One turn of a rotary table's handwheel moves the table 4°. The operator needs to read single minutes of arc on the wheel's shaft and, against a fixed vernier, steps of 10 seconds. Distances run outward from the vernier ring's end face.

- The vernier ring is 56 mm across. Its lines run to that face and are 2.75° apart.
- This part sits on the handwheel's hub, 27.96 mm in diameter, and turns with it.
- The rim of the handwheel starts 24 mm out.
- The operator must be able to free it, turn it to zero with the fingers at any wheel position, and fix it again.
- It must not rub on the vernier.
- Lines must stay legible under coolant and oil.
- Yearly quantity: 600.

Four degrees is 240 minutes, so the edge carries 240 lines at 1.5°. On a 56 mm diameter, level with the vernier, they are 0.73 mm apart. The vernier's 2.75° steps fall one sixth of a division short of two divisions, which gives 10 seconds.

Lines are 4 mm long, 5.5 at the fives and 7 at the tens. Each is a V groove 0.17 mm wide and 0.15 mm deep, cut before satin chroming so that it stays legible. Without figures no line is marked as zero, and the 24 tens look alike. So the tens bear the figures 0 to 230, 2.5 mm high and 8 to 10.5 mm from the scale's edge, engraved with the lines in straight strokes 0.25 mm wide. They stand upright for an operator at the handwheel, and the reading rises as the wheel turns clockwise. The tens are 7.3 mm apart, and three digits take 5 mm of that.

The ring starts 0.3 mm from the vernier and is 20.7 mm long. That leaves plain metal behind the figures to grip, and 3 mm to the handwheel's rim. One M5 set screw, 13.7 mm from the scale's edge, fixes it at any angle on the plain hub. Its bare steel point would raise a burr there, and with 0.04 mm of play the ring could then bind under the fingers. So a brass pad, 4 mm across and 2 mm thick, goes in under the screw; in the 14 mm wall a screw 12 mm long then ends flush. Free-cutting steel suits the turning and the fine engraving.

The part in CadQuery (millimetres):

```python
"""Dial. z runs outward along the wheel's shaft; the vernier ring's end face is at z = 120."""

import cadquery as cq

EDGE = 0.5  # broken edges
TEETH = 90
DIAL_X = 120
DIAL_END = 141
DIAL_D = 56
DIAL_GAP = 0.3
HUB_OD = 28
TICK_W, TICK_DEEP = 0.17, 0.15
FIGURE_AT, FIGURE_H, FIGURE_W, STROKE_W = 8, 2.5, 1.3, 0.25  # distance from the scale's edge, then a digit's size
FIGURE_STEP = 3.8  # degrees from digit to digit
# Strokes of the digits 0 to 9, between corners 0 and 1 at the head, 2 and 3 at the middle, 4 and 5 at the foot
STROKES = ["01540", "15", "013245", "0154 23", "023 15", "102354", "104532", "015", "01540 23", "320154"]
MINUTE = 360 / (360 / TEETH * 60)
DIAL_TICKS = [(n * MINUTE, 7 if n % 10 == 0 else 5.5 if n % 5 == 0 else 4) for n in range(round(360 / MINUTE))]  # minutes


def ticks(d, z, way, scale):
    """V grooves on diameter d, from the edge at z."""
    grooves = []
    for angle, length in scale:
        groove = (
            cq.Workplane("XY", origin=(0, 0, z))
            .polyline([(d / 2 - TICK_DEEP, 0), (d / 2 + TICK_DEEP, -TICK_W), (d / 2 + TICK_DEEP, TICK_W)])
            .close()
            .extrude(way * length)
            .rotate((0, 0, 0), (0, 0, 1), angle)
        )
        grooves.append(groove.val())
    return cq.Compound.makeCompound(grooves)


def digit(strokes):
    """A digit to engrave at angle 0, with its head toward the scale's edge."""
    wide, high = FIGURE_W - STROKE_W, FIGURE_H - STROKE_W
    head = DIAL_X + DIAL_GAP + FIGURE_AT + STROKE_W / 2
    corners = [((0.5 - n % 2) * wide, head + n // 2 * high / 2) for n in range(6)]
    body = cq.Workplane("XY")
    for path in strokes.split():
        for a, b in zip(path, path[1:]):
            (y1, z1), (y2, z2) = corners[int(a)], corners[int(b)]
            stroke = cq.Workplane("XY", origin=(DIAL_D / 2, (y1 + y2) / 2, (z1 + z2) / 2))
            body = body.union(stroke.box(2 * TICK_DEEP, abs(y1 - y2) + STROKE_W, abs(z1 - z2) + STROKE_W))
    return body


def figures(count):
    """The minutes at the tens, upright for an operator at the handwheel."""
    digits = [digit(strokes) for strokes in STROKES]
    engraved = []
    for n in range(0, count, 10):
        for place, char in enumerate(str(n)):
            angle = n * MINUTE + ((len(str(n)) - 1) / 2 - place) * FIGURE_STEP
            engraved += digits[int(char)].rotate((0, 0, 0), (0, 0, 1), angle).solids().vals()
    return cq.Compound.makeCompound(engraved)


DIAL_SCREW_X = DIAL_END - 7

dial = (
    cq.Workplane("XY", origin=(0, 0, DIAL_X + DIAL_GAP))
    .circle(DIAL_D / 2)
    .circle(HUB_OD / 2)
    .extrude(DIAL_END - DIAL_X - DIAL_GAP)
    .edges("%CIRCLE")
    .edges(cq.selectors.RadiusNthSelector(0))
    .chamfer(EDGE)
    .faces(">Z")
    .edges(cq.selectors.RadiusNthSelector(-1))
    .chamfer(1)
)

screw = cq.Workplane("YZ", origin=(0, 0, DIAL_SCREW_X)).circle(5 / 2).extrude(-DIAL_D)  # M5, with a brass pad 4 x 2 under the screw
dial = dial.cut(screw).cut(cq.Workplane(obj=ticks(DIAL_D, DIAL_X + DIAL_GAP, 1, DIAL_TICKS)))
dial = dial.cut(cq.Workplane(obj=figures(len(DIAL_TICKS))))

result = dial
```
